Each end of a scissors pivot sits in a round well in an ABS boss, and this piece closes the well so that thread and skin do not catch. Heights run along the pivot axis from the plane where the blades slide: the well is 10.8 mm across at a ledge 3.3 mm up, the bore inside the ledge is 8.7 mm, the boss's face is at 4.2 mm, and a 7 mm pin head that must stay free reaches 2.98 mm. Nothing may stand higher than 5 mm; the piece carries no working load but has to stay in through drops, damp hands and picking fingernails, and with two in every pair 1,000,000 are needed a year.

The boss is ABS, so the cap is ABS too and can be welded to the ledge ultrasonically, with no glue and no snap that a fingernail could release. A million a year suits a moulding tool with many cavities.

A ridge under the rim, 0.3 mm high and 9.6 mm across, melts into the ledge. The rim is 10.7 mm across at its foot, which leaves 0.06 mm all round, and tapers slightly toward the top.

The rim's upper edge comes level with the boss's face at 4.2 mm. From there a shallow dome rises 0.7 mm to 4.9 mm, with no step to catch thread. The wall is 1 mm at the crown, and the hollow underneath clears the pin's head by at least 0.5 mm, so the pin never rubs on the cap.

The part in FreeCAD (millimetres):

```python
"""Cap. A dome whose rim stands on the well's ledge."""

import math

import FreeCAD as App
import Part
from FreeCAD import Vector

BOSS_H = 4.2  # half the thickness at the pivot
CAP_R, DOME_H = 5.3, 0.7
LEDGE_R, LEDGE_Z = 4.3, 3.3  # the cap is welded to this ledge, clear of the rivet
CAP_WALL, CAP_DRAFT = 1, 0.04
DIRECTOR_R, DIRECTOR_H = 4.8, 0.3  # the ridge that melts into the ledge in the ultrasonic weld, drawn whole
LIE = BOSS_H + DOME_H  # the dome's crown above the plane where the blades slide


def dome_middle(top, r, z):
    """The point halfway along the arc that leaves the axis level at top and ends at (r, z)."""
    h = top - z
    radius = (r**2 + h**2) / (2 * h)
    angle = math.atan2(h, r)
    return Vector(radius * math.sin(angle), 0, top - radius * (1 - math.cos(angle)))


crown = Vector(0, 0, LIE)
outer = Vector(CAP_R, 0, BOSS_H)
inner = Vector(LEDGE_R, 0, LEDGE_Z)
inner_crown = Vector(0, 0, LIE - CAP_WALL)

dome = Part.Arc(crown, dome_middle(LIE, CAP_R, BOSS_H), outer).toShape()
rim = Part.makePolygon([
    outer,
    Vector(CAP_R + CAP_DRAFT, 0, LEDGE_Z),
    Vector(DIRECTOR_R + DIRECTOR_H, 0, LEDGE_Z),
    Vector(DIRECTOR_R, 0, LEDGE_Z - DIRECTOR_H),
    Vector(DIRECTOR_R - DIRECTOR_H, 0, LEDGE_Z),
    inner,
])
inner_dome = Part.Arc(inner, dome_middle(LIE - CAP_WALL, LEDGE_R, LEDGE_Z), inner_crown).toShape()
axis = Part.LineSegment(inner_crown, crown).toShape()

profile = Part.Face(Part.Wire([dome, *rim.Edges, inner_dome, axis]))
result = profile.revolve(Vector(0, 0, 0), Vector(0, 0, 1), 360)
Part.show(result)
```
